A power module is screwed to its heat sink at two points, 80 mm apart. At each point we need a part that lets the M5 screw clamp the copper baseplate hard and also holds the plastic housing down. Adhesive alone must not be what keeps the housing on.

Measure from the baseplate's top face, on the screw's axis. The baseplate has a 6.4 mm hole. Over it lies a boss of the housing, 2.5 mm thick and 11.6 mm wide, with a 9 mm hole. A thin film of silicone adhesive goes between boss and baseplate. The housing's end wall stands 5.4 mm from the axis.

Fitters tighten to 4 N m, which pulls about 4/(0.2 x 0.005) = 4000 N. The screw must stay tight for years in cabinets that go from frost to 50 °C, with a baseplate at up to 85 °C. The part should stay in the loose housing during assembly. Yearly need: 400,000.

Plastic under a screw creeps and the screw loosens, so the clamping force has to run through metal. A headed bush does that and holds the housing too. It is turned from free-cutting brass bar and nickel plated.

The shank is 2.7 mm long against the 2.5 mm boss. It therefore stands on the baseplate before the head can squeeze the plastic, and the 0.2 mm left over is room for the silicone film. A shank of 2.5 mm or less would let the screw squeeze the boss and its film.

The shank is turned to 9.02 mm and knurled, then pressed hot into the 9 mm hole, so it stays in the loose housing. The head is 10.4 mm across and 1.8 mm thick. It overlaps the boss by 0.7 mm all round and clears the end wall by 0.2 mm.

The bore is 6.4 mm, like the baseplate's. At the foot, inside its 0.2 mm chamfer, 26 mm² carries 4000 N: 154 MPa.

The model, in OpenSCAD:

```openscad
// Bush. z = 0 is the baseplate's underside, so the foot stands at z = PLATE_T, on the baseplate's top face.

$fn = 96;

MOUNT_BORE = 6.4;
PLATE_T = 2.5;
BUSH_D = 10.4;
BUSH_TOP = 7;
BUSH_CHAMFER = 0.2;
BORE_CHAMFER = 0.4;
BOSS_Z = 5;
BOSS_HOLE = 9;
SHANK_D = BOSS_HOLE + 0.02;  // before knurling; pressed in hot, so that the boss flows into the knurl unstrained
GLUE_FILM = 0.2;  // pressed home, the shank stands this far out of the housing, so that it meets the baseplate first
HEAD_Z = BOSS_Z + GLUE_FILM;  // the film on which the housing lies up against the head is not drawn

module bush() {
    rotate_extrude()
        polygon([
            [MOUNT_BORE / 2, PLATE_T],
            [SHANK_D / 2 - BUSH_CHAMFER, PLATE_T],
            [SHANK_D / 2, PLATE_T + BUSH_CHAMFER],
            [SHANK_D / 2, HEAD_Z],
            [BUSH_D / 2, HEAD_Z],
            [BUSH_D / 2, BUSH_TOP - BUSH_CHAMFER],
            [BUSH_D / 2 - BUSH_CHAMFER, BUSH_TOP],
            [MOUNT_BORE / 2 + BORE_CHAMFER, BUSH_TOP],
            [MOUNT_BORE / 2, BUSH_TOP - BORE_CHAMFER]
        ]);
}

bush();
```
